The thrust bearings of a ball screw need a lid that clamps their outer rings; 2,000 a year.

Datum is the front face of the housing, a 52 mm square with its corners on a 63 mm circle. Its bore is 32 mm, and the bearings' face lies 1.6 mm below the datum, or up to 2.1 mm with a narrow pair. The clamping force must always reach the rings. Four M3 threads stand on a 40 mm circle at 0 and 90 degrees, for M3 x 8 screws of class 12.9. Four M5 mounting bolts on a 50 mm circle at 45 degrees have heads 8.5 mm wide that rise 4.7 mm; they must come out with the lid in place.

A 28 x 4 mm shaft seal sits in the lid. Thrust is 3.9 kN, and 4.5 kN in a runaway, when two 10 mm screw heads strike the lid at 23.5 mm radius, at 0 and 180 degrees. Every millimetre of height costs travel.

The lid has to press on the bearings and never on the housing. A spigot 2.3 mm long on a bearing face 1.6 mm down leaves 0.7 mm under the plate, and still 0.2 mm with the narrowest pair.

I mill it from flat C45 bar, bore it and blacken it. Spigot and seal seat are cut in one setting. The spigot is 31.97 mm outside and 28 mm inside, so it bears on the outer rings alone, and the same 28 mm bore holds the seal.

The plate is 5 mm thick, and the M3 heads are sunk 3.2 mm, just below its face. That leaves 1.8 mm under each head. At 1.6 N m a screw pulls 2.7 kN, or about 86 MPa in shear round the head. Four 9.5 mm holes let the mounting bolts pass, so the bearings stay clamped when the support comes off.

In a runaway the striking heads lie partly over the M3 recesses and the lid's edge. Some 34 mm² of contact remains, at about 130 MPa, which C45 stands.

The part in FreeCAD (millimetres):

```python
"""Lid. z = 0 is the plate's underside, 0.7 mm in front of the housing's face with a full-width pair; the spigot points to -z."""

import math

import FreeCAD as App
import Part
from FreeCAD import Vector

CLEARANCE = {3: 3.4, 4: 4.5, 5: 5.5, 6: 6.6}
COUNTERBORE = {3: 6, 4: 7.5, 5: 9.5}
BEARING_D = 32
SEAL_D = 28
EDGE, FLANGE_EDGE = 0.5, 0.3  # chamfer at the mouth of the seal's bore, and that round the plate's front
SLIP = 0.03
SQUARE = 52
CORNER_D = 63
MOUNT_PCD = 50
LID_T = 5
SPIGOT_L = 2.3
LID_PCD = 40
LID_SINK = 3.2


def support_blank(thickness):
    square = Part.makeBox(SQUARE, SQUARE, thickness, Vector(-SQUARE / 2, -SQUARE / 2, 0))
    return Part.makeCylinder(CORNER_D / 2, thickness).common(square).Solids[0]


def through_hole(diameter, x=0, y=0):
    return Part.makeCylinder(diameter / 2, LID_T + SPIGOT_L + 2, Vector(x, y, -SPIGOT_L - 1))


def polar_points(pcd, start):
    angles = [math.radians(start + 90 * i) for i in range(4)]
    return [(pcd / 2 * math.cos(a), pcd / 2 * math.sin(a)) for a in angles]


plate = support_blank(LID_T)
front_edges = [e for e in plate.Edges if all(v.Z > LID_T / 2 for v in e.Vertexes)]
plate = plate.makeChamfer(FLANGE_EDGE, front_edges)
spigot = Part.makeCylinder((BEARING_D - SLIP) / 2, SPIGOT_L, Vector(0, 0, -SPIGOT_L))
lid = plate.fuse(spigot)

lid = lid.cut(through_hole(SEAL_D))
lid = lid.cut(Part.makeCone(SEAL_D / 2, SEAL_D / 2 + EDGE, EDGE, Vector(0, 0, LID_T - EDGE)))

for x, y in polar_points(MOUNT_PCD, 45):
    lid = lid.cut(through_hole(COUNTERBORE[5], x, y))

for x, y in polar_points(LID_PCD, 0):
    lid = lid.cut(through_hole(CLEARANCE[3], x, y))
    lid = lid.cut(Part.makeCylinder(COUNTERBORE[3] / 2, LID_SINK + 1, Vector(x, y, LID_T - LID_SINK)))

result = lid.removeSplitter()
Part.show(result)
```
